On a survey boat's winch, the line lifts a sprung arm, and the arm's position shows the pull. We need the fixed seat for the top of that spring.

The spring is a compression spring, 16 mm outside, upright, midway between two side plates 54 mm apart. Its top end sits 4 mm above the plates' datum line; below that line the arm needs the room. The seat must keep the end from wandering, as the arm swings 10° and drags the lower end sideways by about 2 mm. At full swing the spring pushes with 170 N.

Each side plate has two holes for countersunk M5 screws, 6 mm before and behind the spring's axis, 10 mm above the datum line. A ceiling lies 29 mm above that line, and cables up to 4 mm thick pass under it. Ahead, a wheel comes within 19 mm of the axis. Wet, 60 a year.

The seat bridges the plates, so a sawn length of flat bar does it: aluminium, 54 × 25 × 20 mm, with its underside on the datum line.

A milled pocket, 17.5 mm across and 4 mm deep, puts the spring's end where it belongs. It leaves 0.75 mm all round, enough for the coil to swell and too little for it to wander.

Two M5 threads in each end stop the block from tipping when the spring leans. They are 15 mm deep at half height, and even the drill's point ends short of the pocket. The 170 N at mid-span make 2.3 N m; the 16 mm above the pocket see about 2 MPa.

The size follows from the room: 12.5 mm ahead of the axis clears the wheel, and 9 mm stay free on top for cables. It is anodised against the wet.

The model, in FreeCAD:

```python
"""Spring block, between the side plates. x points to port, y aft and z up from the block's middle, so the datum line lies at z = -10."""

import FreeCAD as App
import Part
from FreeCAD import Vector

OVER = App.Placement(Vector(0, 0, 0), App.Rotation(Vector(1, 0, 0), 180))
SIDES = (-1, 1)  # ahead of the spring's axis, behind it
PITCH = {3: 0.5, 4: 0.7, 5: 0.8, 6: 1, 8: 1.25, 12: 1.5, 16: 1.5}
RAIL_X = 27
BLOCK_L = 25
BLOCK_H = 20
BLOCK_OFFSET = 6
LOAD_POCKET_D = 17.5
LOAD_POCKET = 4


def across(y, z):
    """A place whose x points aft, y up and z to port."""
    return App.Placement(Vector(0, y, z), App.Rotation(Vector(0, 1, 0), Vector(0, 0, 1), Vector(1, 0, 0), "ZXY"))


def both_ends(place, reach):
    """Two places on the z of this one, reach to each side, that face away from each other."""
    out = App.Placement(Vector(0, 0, reach), App.Rotation())
    return [place * OVER * out, place * out]


def tap_hole(d, depth):
    """A blind tapped hole under z = 0: thread, two pitches of core hole, the drill's point."""
    core, end = (d - PITCH[d]) / 2, -depth - 2 * PITCH[d]
    thread = Part.makeCylinder(d / 2, depth, Vector(0, 0, -depth))
    drill = Part.makeCylinder(core, -depth - end, Vector(0, 0, end))
    point = Part.makeCone(0, core, 0.6 * core, Vector(0, 0, end - 0.6 * core))
    return thread.multiFuse([drill, point]).removeSplitter()


BLOCK_TAP = 15
SPRING_BLOCK_HOLES = [p for s in SIDES for p in both_ends(across(s * BLOCK_OFFSET, 0), RAIL_X)]

part = Part.makeBox(2 * RAIL_X, BLOCK_L, BLOCK_H, Vector(-RAIL_X, -BLOCK_L / 2, -BLOCK_H / 2))
for place in SPRING_BLOCK_HOLES:
    part = part.cut(tap_hole(5, BLOCK_TAP).transformed(place.toMatrix()))
part = part.cut(Part.makeCylinder(LOAD_POCKET_D / 2, LOAD_POCKET, Vector(0, 0, -BLOCK_H / 2)))

result = part
Part.show(result)
```
